A hub motor's laminated core needs a light link to its fixed shaft; 10,000 a year. z runs along the axis.
- Core: bore 56 ±0.04 mm, z -23 to 13, with an inward key 4 mm wide to radius 27.2 at 0 degrees.
- Shaft: 20 p6, with a collar face at z -12.5, a circlip groove from z 2.5, and a key at 0 degrees, 6 wide and 2.5 proud.
- Peak torque 18 N m, from -10 °C to a winding at 130 °C, where the drive cuts the current back.
- Insulators of bore radius 29.1 lie against both core faces.
- A turning bearing boss fills radius 20 to 24.2 up to z -10. Another, radius 20.6, turns from z 14.5 outward.
- Wires up to 2.4 mm thick leave the shaft at 0 and 180 degrees, z 4 to 13. They must be tied down clear of that second boss.

Solid steel here would weigh several times as much, so the link is an A380 die casting: a rim, six spokes up to 4.4 mm wide and a hub. The spokes start at z -7, 3 mm clear of the turning boss.

Aluminium shrinks more than the core in the cold, and that sets the press. The rim is turned to 56.09 js7. The loosest pair is 0.035 mm tight, and a 30 K drop takes away 56 × 30 × 10e-6 = 0.017 mm, so 0.018 mm remains. The keyway only clocks the core, and a 2 mm lead-in lets the core find it before the rim grips. A flange of radius 29 stops the core and clears the insulator.

The hub is faced to 15 ±0.05 mm so that the circlip finds its groove. Two spokes carry a saddle with its top at z 8.9; a 2.4 mm lead and its 1 mm tie end at 12.3, which is 2.2 mm below the boss.

CAD program (CadQuery, mm):

```python
"""Stator carrier."""

import math
import cadquery as cq

SHEETS = 72
SHEET_T = 0.5
STACK_L = SHEETS * SHEET_T
STACK_TOP = 13
STACK_Z = STACK_TOP - STACK_L
CORE_BORE_R = 28
CORE_PRESS = 0.09  # on a js7 rim: the core stays tight on the aluminium in the cold
CORE_KEY = (4, 27.2)  # width, radius of its tip
CORE_KEY_PLAY = 0.25
CARRIER_FLANGE = (29, 4)
CARRIER_IN_R = 25.2
CARRIER_LEAD = (0.4, 2)  # depth, length: the core finds its keyway before it grips
HUB_R = 16.5
HUB_Z = -12.5
HUB_TOP = 2.5
SPOKES = 6
SPOKE_W = 4.4
SPOKE_Z = -7
SADDLE = (4, 3)  # on the spoke before each wire slot: length, width
SADDLE_R = 18.2
SADDLE_Z = 8.9
CARRIER_DRAFT = 2
HUB_SEAT_D = 20
HUB_KEYWAY_W = 6.015  # JS9
KEY_DEPTHS = (3.5, 2.8)  # in shaft and hub


def slope(angle):
    return math.tan(math.radians(angle))


def turned(corners):
    """A solid of revolution about Z through corners (radius, z)."""
    return cq.Workplane("XZ").polyline(corners).close().revolve(360, (0, 0, 0), (0, 1, 0))


RIM_R = CORE_BORE_R + CORE_PRESS / 2


def carrier_body():
    """Rim, spokes, lead saddles and hub."""
    lean = slope(CARRIER_DRAFT)
    flange_r, flange_z = CARRIER_FLANGE[0], STACK_Z - CARRIER_FLANGE[1]
    waist = CARRIER_IN_R - 0.6
    top = [(RIM_R, STACK_Z), (RIM_R, STACK_TOP - CARRIER_LEAD[1]), (RIM_R - CARRIER_LEAD[0], STACK_TOP)]
    saddle = (
        cq.Workplane("XY", origin=(0, 0, HUB_TOP))
        .placeSketch(cq.Sketch().rect(*SADDLE).vertices().fillet(1))
        .extrude(SADDLE_Z - HUB_TOP, taper=CARRIER_DRAFT)
        .faces(">Z").edges().fillet(0.5)
    )
    windows = (
        cq.Sketch()
        .circle(waist)
        .circle(HUB_R, mode="s")
        .parray(waist, 0, 360, SPOKES)
        .rect(2 * waist, SPOKE_W, mode="s")
        .reset()
        .vertices()
        .fillet(2)
    )
    window_cut = (
        cq.Workplane("XY", origin=(0, 0, SPOKE_Z))
        .placeSketch(windows)
        .extrude(HUB_TOP - SPOKE_Z, taper=-CARRIER_DRAFT)
    )
    key_w = CORE_KEY[0] + CORE_KEY_PLAY
    key_flare = 2 * STACK_L * slope(0.5)
    keyway = (
        cq.Workplane("XY", origin=(CORE_KEY[1] - CORE_KEY_PLAY + 2, 0, STACK_Z))
        .rect(4, key_w)
        .workplane(offset=STACK_L)
        .rect(4 + key_flare, key_w + key_flare)
        .loft(ruled=True)
    )
    return (
        turned([(0, HUB_Z), (HUB_R - 0.5, HUB_Z), (HUB_R - 0.2, SPOKE_Z), (waist + 0.2, SPOKE_Z), (CARRIER_IN_R + 0.1, flange_z),
                (flange_r, flange_z), (flange_r, STACK_Z), *top,
                (CARRIER_IN_R + 0.5, STACK_TOP), (waist + (HUB_TOP - SPOKE_Z) * lean + 0.2, HUB_TOP), (0, HUB_TOP)])
        .cut(window_cut)
        .union(saddle.translate((SADDLE_R, 0, 0)))
        .union(saddle.translate((-SADDLE_R, 0, 0)))
        .cut(keyway)  # the keyway clocks the core; the press fit carries the torque
    )


HUB_BORE = [(HUB_SEAT_D / 2 + 0.6, HUB_Z), (HUB_SEAT_D / 2, HUB_Z + 0.6), (HUB_SEAT_D / 2, HUB_TOP)]

hub_keyway = cq.Workplane("XY", origin=(0, 0, HUB_Z)).box(
    HUB_SEAT_D / 2 + KEY_DEPTHS[1], HUB_KEYWAY_W, HUB_TOP - HUB_Z, centered=(False, True, False)
)

carrier = (
    carrier_body()
    .cut(turned([(0, HUB_Z), *HUB_BORE, (0, HUB_TOP)]))
    .cut(hub_keyway)
)

result = carrier
```
